The rear of our benchtop vacuum oven needs a closing panel that service staff can take off without unwiring the mains cord. Positions are from the cabinet's centre and underside, left and right as seen from the front.

The cabinet is 458 wide and 504 high. Its turned-in lips offer screw points for 4.2 mm sheet screws 216 each side at 10, 230 and 450 up, and 90 each side at 491 up.

A wiring bay lies behind the panel's foot, from 16 to 67.5 up. In it, a plate from 12.5 to 122.5 right carries the cord's bush (17 mm diameter, 95 right) and a breaker with its nut (18.5 mm across corners, 40 right), both 42 up and both sticking out rearwards. Air enters the bay through about 1,700 mm² in the floor and must leave here.

The panel also carries an insulation slab 361 mm square and 40 mm thick, centred 280 up, and needs its own earth point in the bay. Quantity: 400 a year.

Nothing here needs a bend. The lips behind the edges support the sheet, so a flat laser-cut blank of 1.2 mm DC01, powder coated, is enough. At 457 x 503 mm it stays 0.5 mm inside the cabinet's outline all round.

The cord decides the main feature. A notch 90 mm wide, open at the bottom and reaching 60 mm up, passes round bush and breaker with at least 8 mm to spare. The panel therefore comes away while both stay on their plate, and that plate closes the notch where it opens into the bay.

Twelve upright slots of 36 x 4 mm let the air out. They total about 1,690 mm², matching the inlet, and sit on the left where the plate does not block them. At 4 mm wide they keep fingers out.

Eight 5.5 mm holes give the 4.2 mm screws room for the folded cabinet's tolerances. A 4 mm hole 5 mm left of centre takes a clinched earth stud, and the slab is cemented to the plain sheet above.

The part in CadQuery (millimetres):

```python
"""Back panel, in its place in the oven.

x runs rearwards from the cabinet's front, y to the left as seen from the front,
and z up from the bench, which is FOOT_H (20 mm) below the cabinet's underside.
"""

import cadquery as cq

BOTH = (-1, 1)
CLEAR = 5
DEPTH, WIDTH, HEIGHT, FOOT_H = 560, 458, 504, 20
SKIN = 1.2
SIDE, TOP = WIDTH / 2, FOOT_H + HEIGHT
CONTROL_Z = 62
CORD_Y = -95
BREAKER_Y = -40

BACK_EARTH = (5, 55)
REAR_SCREWS = [(s * (SIDE - 13), FOOT_H + 10) for s in BOTH]
BACK_SCREWS = [(s * y, z) for y, z in ((SIDE - 13, 250), (SIDE - 13, 470), (90, TOP - 13)) for s in BOTH]


def sheet(y=0, z=0):
    """A workplane on the inner face of the sheet, centred at y, z."""
    return cq.Workplane("YZ", origin=(DEPTH - SKIN, y, z))


def pierce(places, d):
    """Pins that make holes through the sheet at these places."""
    return sheet().pushPoints(places).circle(d / 2).extrude(SKIN)


panel = sheet(0, FOOT_H + HEIGHT / 2).rect(WIDTH - 1, HEIGHT - 1).extrude(SKIN).edges("|X").fillet(2)

# round cord and breaker
notch = sheet((CORD_Y + BREAKER_Y) / 2, FOOT_H).rect(90, 120).extrude(SKIN).edges("|X").fillet(5)

# vents of the wiring bay
vents = sheet(100, CONTROL_Z).rarray(14, 1, 12, 1).slot2D(36, 4, 90).extrude(SKIN)

result = (
    panel.cut(notch)
    .cut(vents)
    .cut(pierce(REAR_SCREWS + BACK_SCREWS, CLEAR + 0.5))
    .cut(pierce([BACK_EARTH], 4))
)
```
